A milling machine's table rides on guide blocks, each under a steel shoe. At the end of travel something on the shoe must trip a switch and, if that fails, hit a buffer.

Datum: centre of the shoe's underside; "in" is towards the table's drive screw.
- Shoe: 140 mm across, 100 mm along the travel, 15 mm thick.
- Guide block under it: reaches 30 mm in and 39 mm down.
- Buffer: axis 75 mm in and 23.5 mm down, along the travel, flat end 33 mm across. It must be met 50 mm from the datum along the travel.
- Switch: inductive, 12 mm, axis 75 mm in, looking up, its face 47 mm down. Its range is 4 mm; it is to work at 2 mm.
- The same piece serves at either end of the table.
- Impact: 95 J in up to 18 mm; take 12 kN as the peak.
- 240 a year.

One solid block can do both jobs: its end meets the buffer and its underside passes the switch. It is sawn from S235 bar and welded to the shoe, so nothing can shake loose under impact.

It is 45 mm high, which puts the underside 2 mm above the switch. Its 100 mm length matches the shoe, so either end lies 50 mm from the datum and one piece fits both ends of the table.

The width is 60 mm, placed from 35 to 95 mm in. That clears the guide block by 5 mm, covers the buffer's flat end (58.5 to 91.5 mm) and leaves 35 mm under the shoe for the weld. At 12 kN the block sees only 12,000 / (60 x 45) = 4.4 MPa, so the size comes from reach, not strength. No holes or machined faces are needed.

The model, in CadQuery:

```python
"""Striker. It meets the buffer, and its underside is the switch's dog.

The origin is the middle of that underside, 65 mm in and 45 mm down from the brief's datum; x runs across, y along the travel, z up.
"""

import cadquery as cq

STRIKER = (60, 100, 45)

result = cq.Workplane("XY").box(*STRIKER, centered=(True, True, False))
```
